A pool robot's filter basket needs a check flap over its inlet. Pump flow, about 10 m³/h, opens it. When the pump stops or the robot is lifted, the water running back must shut it so that dirt stays in.

Datum: the hinge axis, which runs along y; x across the opening, z up.
- Seat: flat, at z −2.3. Its opening is 28.6 × 154.6 mm, centred at x 21.
- Hinge: two snap seats for a 4 mm round pin, with 3.2 mm mouths. Each fills |y| 57.5 to 67.5, and has a hook that rises to z 5, where its side toward the opening is at x 4.7.
- The seat stands on an upright wall, whose face toward the hinge is at x 4.3 at its foot and leans away by 1°.

It must stop at about 70°, or it could stay open. Leaves and grit pass through. Make 10,000 a year.

Leaf, pin and stops can be one piece if the material is soft enough to seal and still snaps into the hinge. TPE does both, and injection moulding gives the whole flap in one shot.

The leaf is 36.9 × 158.4 mm and 2.3 mm thick, so it lies flat on the seat with the pin in its hinge. It overlaps the opening by about 1.6 mm at the far edge and 1.9 mm at each end.

The 4 mm pin runs the full width. Two cut-outs in the leaf bare it for the hinge seats, with 0.2 mm to spare on each side. They also keep the flap from sliding sideways.

Two 3 mm thick tails reach down behind the pin, 25 mm either side of the middle. At 70° they meet the upright wall. The leaf therefore never stands upright, and water running back catches it and pushes it shut, provided that it swings freely.

For that, the basket's designer is asked for a 1.5 mm bevel on the top corner of each hinge hook, on the side toward the opening. Left square, this corner is 6.9 mm from the axis, but the cut-out round it ends at 6.3 mm. From about 42° the leaf would catch on the hooks, by up to 0.6 mm, and might stop there or stick open. The bevel brings the hooks within 5.9 mm of the axis, so the leaf passes them with 0.4 mm to spare. Longer cut-outs are no remedy, as they already end only 0.4 mm short of the opening.

The mould parts through the pin.

The part in build123d (millimetres):

```python
"""Inlet flap. Its origin is on the pin; the leaf lies on the basket's sleeve, and two tails meet the sleeve's wall before it stands upright."""

import math
from build123d import *

SIDES = (-1, 1)
DRAFT = 1
INLET_L = 150
INLET_W = 24
SLEEVE_H = 24
FLAP_X = -21
FLAP_PIN_D = 4
FLAP_OPEN = 70


def up(x=0, y=0, z=0):
    return Plane((x, y, z), (1, 0, 0), (0, 0, 1))


def down(x=0, y=0, z=0):
    return Plane((x, y, z), (1, 0, 0), (0, 0, -1))


def side(s, y=0, x=0, z=0):
    """Looks outward on the side s, y from the middle; its own y is up."""
    return Plane((x, s * y, z), (-s, 0, 0), (0, s, 0))


def lean(height, angle=DRAFT):
    return height * math.tan(math.radians(angle))


def run(points, close=False):
    """Lines through corners (x, y) or (x, y, radius)."""
    spots, arcs = [Vector(*p[:2]) for p in points], []
    for k, p in enumerate(points):
        a, b = spots[k - 1] - spots[k], spots[(k + 1) % len(spots)] - spots[k]
        if len(p) < 3 or p[2] <= 0:
            arcs.append([spots[k]])
            continue
        a, b, half = a.normalized(), b.normalized(), math.radians(a.get_angle(b)) / 2
        reach, crown = p[2] / math.tan(half), p[2] / math.sin(half) - p[2]
        arcs.append([spots[k] + a * reach, spots[k] + (a + b).normalized() * crown, spots[k] + b * reach])
    edges = []
    for k, arc in enumerate(arcs):
        if len(arc) == 3:
            edges.append(Edge.make_three_point_arc(*arc))
        following = arcs[(k + 1) % len(arcs)][0]
        if (close or k < len(arcs) - 1) and (following - arc[-1]).length > 1e-6:
            edges.append(Edge.make_line(arc[-1], following))
    return Wire(edges)


def drawn_in(points, inset):
    """Rounded corners, anticlockwise, moved inward."""
    if sum(a[0] * b[1] - b[0] * a[1] for a, b in zip(points, [*points[1:], points[0]])) < 0:
        points = points[::-1]
    moved = []
    for k, p in enumerate(points):
        here = Vector(*p[:2])
        a, b = (here - Vector(*points[k - 1][:2])).normalized(), (Vector(*points[(k + 1) % len(points)][:2]) - here).normalized()
        here += Vector(-a.Y - b.Y, a.X + b.X) * (inset / (1 + a.dot(b)))
        moved.append((here.X, here.Y, p[2] - math.copysign(1, a.cross(b).Z) * inset if len(p) > 2 and p[2] else 0))
    return moved


def outline(points, inset=0):
    return Face(run(drawn_in(points, inset), close=True))


def rounded(length, width, radius=0, inset=0):
    return outline([(sx * length / 2, sy * width / 2, radius) for sx, sy in ((1, 1), (-1, 1), (-1, -1), (1, -1))], inset)


def listed(planes):
    return planes if isinstance(planes, list) else [planes]


def pad(planes, face, height, taper=0, mode=Mode.ADD):
    """Extrudes a sketch from each plane."""
    solid = Solid.extrude_taper(face, (0, 0, height), taper) if taper else Solid.extrude(face, (0, 0, height))
    add([solid.moved(p.location) for p in listed(planes)], mode=mode)


def pocket(planes, face, depth, taper=0):
    pad(planes, face, depth, taper, Mode.SUBTRACT)


def boss(planes, d, height, taper=0.5, mode=Mode.ADD):
    """A round boss, d across at its foot."""
    turned(planes, [(0, 0), (d / 2, 0), (d / 2 - lean(height, taper), height), (0, height)], mode)


def turned(planes, points, mode=Mode.ADD):
    """Revolves corners (r, z) about each plane's normal."""
    solid = Solid.revolve(Plane.XZ * outline(points), 360, Axis.Z)
    add([solid.moved(p.location) for p in listed(planes)], mode=mode)


def ribs(planes, points, thickness, angles=(0,)):
    """Ribs of the side view (r, z) round each plane's normal; they thin toward z."""
    z0, z1 = min(p[1] for p in points), max(p[1] for p in points)
    half = lambda z: thickness / 2 - lean(z - z0, 0.6)
    rib = Solid.make_loft([Wire.make_polygon([(r, s * half(z), z) for r, z in points]) for s in (-1, 1)], ruled=True)
    add([rib.moved(p.location * Rot(0, 0, a)) for p in listed(planes) for a in angles])


FLAP_Z, FLAP_HOOK_Y, FLAP_FINGER_Y, FLAP_TAIL_Y, FORK_T = SLEEVE_H + 2.3, 66, 59, 25, 3
SLEEVE_W, SLEEVE_LONG = INLET_W + 5.4, INLET_L + 5.4

drop, length, width = FLAP_Z - SLEEVE_H, SLEEVE_W + 7.5, SLEEVE_LONG + 3
wall = lambda z: -FLAP_X - SLEEVE_W / 2 - 2 + lean(FLAP_Z + z - 1)
toe, heel = (tuple(Vector(wall(z), z).rotate(Axis.Z, -FLAP_OPEN))[:2] for z in (-9, -7))
with BuildPart() as part:
    pad(up(length / 2, 0, -drop), rounded(length, width, 2), drop)
    pocket([up(0, s * (FLAP_HOOK_Y + FLAP_FINGER_Y) / 2, -5) for s in SIDES], rounded(12.6, FLAP_HOOK_Y - FLAP_FINGER_Y + FORK_T + 0.4), 10)
    ribs([down(0, s * FLAP_TAIL_Y) for s in SIDES], [(x, -z) for x, z in ((0, 0), (toe[0] - 0.5, 0), toe, heel, (0, -1.8))], FORK_T)
    boss(side(1, -width / 2), FLAP_PIN_D, width, 0)

result = part.part
```
